Twelve coil ends of a three-phase motor have to meet at one neutral point. The joint lies just behind the winding and is later buried in epoxy.

The tails are 1.25 mm enamelled wires, parallel to the axis, at radius 59.9 mm and every 30 degrees. Midway between them, twelve other tails pass at the same radius on their way to connections further back; they must not be touched. Insulating washers, radius 54.3 to 59.1 mm, lie flat against the part in front and behind. A tube of radius 53.9 mm is inside, and the housing bore of radius 64 mm outside.

Each tail brings 17.5 A rms, twice that for a second. The phases follow in turn, so any three neighbours add up to zero. Tails are soldered by hand. 300 motors a year.

Since three neighbouring tails cancel, current only runs from lug to lug and never all the way round. A small section will do: 3.6 × 1.2 mm is 4.3 mm², and even a whole tail's 17.5 A would be only 4 A/mm².

The ring is laser-cut from 1.2 mm copper sheet. It spans radius 54.8 to 58.4 mm. That keeps it inside the washers' edges and about 0.9 mm from the tails that pass by.

Twelve lugs, 4 mm wide, reach out to the tails and end at radius 61.9 mm, 2 mm short of the housing. Each has a 1.5 mm hole, which leaves room for solder round the 1.25 mm wire. Radii of 0.5 mm join lugs and ring.

CAD program (OpenSCAD, mm):

```openscad
// Star ring.

$fn = 360;

LEAD = 0.5; // radius where a lug joins the ring
SLOTS = 24;
SLOT_STEP = 360 / SLOTS;
PAIR_ANGLES = [for (phase = [0:2]) SLOT_STEP * (1 + 2 * phase)]; // the first tooth of U, V and W; each repeats every quarter turn
TAIL_AT_R = 59.9;
BUS_IN = 54.8;
BUS_OUT = 58.4;
BUS_T = 1.2;
LUG_W = 4;
LUG_HOLE = 1.5;
STAR_LUGS = 12;

holes = true;

// Children at each tail, the first at that angle.
module at_tails(lugs, first) {
    for (i = [0:lugs - 1])
        rotate(first + i * 360 / lugs)
            translate([TAIL_AT_R, 0])
                children();
}

// A ring with a lug for each of its tails, the first at that angle.
module bus_outline(lugs, first, holes = true) {
    difference() {
        offset(r = -LEAD) offset(delta = LEAD)
            union() {
                circle(BUS_OUT);
                at_tails(lugs, first)
                    hull() {
                        circle(LUG_W / 2);
                        translate([-LUG_W / 2, 0]) circle(LUG_W / 2);
                    }
            }
        circle(BUS_IN);
        if (holes)
            at_tails(lugs, first) circle(LUG_HOLE / 2);
    }
}

linear_extrude(BUS_T)
    bus_outline(STAR_LUGS, PAIR_ANGLES[0] + SLOT_STEP, holes);
```
